This part bridges the tops of two arms and carries the motor that drives a pipetting head's pistons, with 600 N of thrust in either direction. From the motor's axis, in mm: the arms are 8 thick at x = ±75, with M4 threads at y = ±20. The NEMA 23 motor stands on top, with a spigot of 38.1 x 1.6 and M5 screws at (±23.57, ±23.57). A nut tower 30 across rises from below and must stop against the underside; its nut, 22 across with screw heads, stands 6.5 higher. Two 8 mm guide posts at (±61, 0) end 6 above the underside and need steadying. An M8 x 1 sensor at (45, -18) looks down, and a cable clip takes an M4 screw at (52, 20). Plan on 300 a year.

The bore in the middle does two jobs. At 24 mm it lets the nut and its screw heads rise into the plate, yet leaves a 3 mm ring of underside for the 30 mm tower to stop on. A 38.2 mm recess above it, 2 mm deep, centres the motor.

Bending is worst across that bore, where 36 mm of width and 8 mm of thickness remain. The motor's screws pass 300 N to each side, 51.4 mm from the arm: 300 x 51.4 / (36 x 8² / 6) = 40 MPa. Aluminium 6061 carries that easily at a thickness of 10 mm.

Blind holes of 8 mm, 7 mm deep, steady the posts and leave 1 mm above their ends, so the plate seats on the arms and not on the posts. The sensor screws into its own thread, which sets its height. The plate, 160 x 60 mm, is milled and anodised.

CAD program (FreeCAD, mm):

```python
"""Motor plate."""

import FreeCAD as App
import Part
from FreeCAD import Vector


def grid(us, vs):
    return [(u, v) for u in us for v in vs]


def pair(a, middle=0):
    return middle - a, middle + a


def row(count, pitch, middle=0):
    return [middle + (k - (count - 1) / 2) * pitch for k in range(count)]


TIP_SEAT = 7
CLEAR = {3: 3.4, 4: 4.5, 5: 5.5, 6: 6.6}
DRIVE_PILOT = 38.1
DRIVE_HOLES = grid(pair(23.57), pair(23.57))
NUT_ROOM = 24
SENSOR_D = 8
ARM_X = 75
ARM_T = 8
HEAD_CLIP = (52, 20)
SHROUD_Z = 261
ARM_TOP_W = 60
EJECTOR_T = 10
EJECTOR_STEP = 0.7
EJECTOR_STEPS = row(5, 9, 27)
EJECTOR_RISE = len(EJECTOR_STEPS) * EJECTOR_STEP
BLOCK_H = 53
BLOCK_Z = SHROUD_Z + EJECTOR_T
BLOCK_TOP = BLOCK_Z + BLOCK_H
DRAW, BLOW_OUT = 26, 2  # 23.9 mm is 300 microlitres; the rest is for the air cushion and homing
EJECTOR_GAP, STRIP = 1.5, EJECTOR_RISE + TIP_SEAT  # after blow-out the ejector stands so far over the collars; then it pushes all tips right off
STROKE = DRAW + BLOW_OUT + EJECTOR_GAP + STRIP
SEAL_PLATE_T = 5
RETAINER_T = 6
PISTON_PLATE_T = 10
MOTOR_PLATE_T = 10
RETAINER_Z = BLOCK_TOP + SEAL_PLATE_T + STROKE
PISTON_PLATE_Z = RETAINER_Z + RETAINER_T
TOWER_H = 45
TOWER_Z = PISTON_PLATE_Z + PISTON_PLATE_T
MOTOR_PLATE_Z = TOWER_Z + TOWER_H
MOTOR_PLATE_SCREWS = grid(pair(ARM_X), pair(20))
POSTS = grid(pair(61), [0])
POST_D = 8
POST_L = 130
POST_IN = 18
POST_Z = BLOCK_TOP - POST_IN
PISTON_SENSOR = (45, -18)


def on(way, level, points):
    """Places on a face that looks along way, at that level; points hold the two other coordinates."""
    k = "XYZ".index(way[1])
    normal = Vector(*[float(way[0] + "1") * (n == k) for n in range(3)])
    return [(Vector(*p[:k], level, *p[k:]), normal) for p in points]


def drill(shape, places, d, depth):
    return shape.cut([Part.makeCylinder(d / 2, depth, point, normal * -1) for point, normal in places])


def motor_seat(shape, thickness, room):
    """A screw motor stands on the plate; its nut rises into the bore."""
    shape = drill(shape, on("+Z", thickness, [(0, 0)]), DRIVE_PILOT + 0.1, 2)
    shape = drill(shape, on("+Z", thickness, [(0, 0)]), room, thickness)
    return drill(shape, on("+Z", thickness, DRIVE_HOLES), 5, thickness)


length = 2 * ARM_X + ARM_T + 2
plate = Part.makeBox(length, ARM_TOP_W, MOTOR_PLATE_T, Vector(-length / 2, -ARM_TOP_W / 2, 0))
plate = motor_seat(plate, MOTOR_PLATE_T, NUT_ROOM)
plate = drill(plate, on("+Z", MOTOR_PLATE_T, MOTOR_PLATE_SCREWS), CLEAR[4], MOTOR_PLATE_T)
plate = drill(plate, on("-Z", 0, POSTS), POST_D, POST_Z + POST_L + 1 - MOTOR_PLATE_Z)
plate = drill(plate, on("+Z", MOTOR_PLATE_T, [HEAD_CLIP]), 4, MOTOR_PLATE_T)
plate = drill(plate, on("+Z", MOTOR_PLATE_T, [PISTON_SENSOR]), SENSOR_D, MOTOR_PLATE_T)

result = plate
Part.show(result)
```
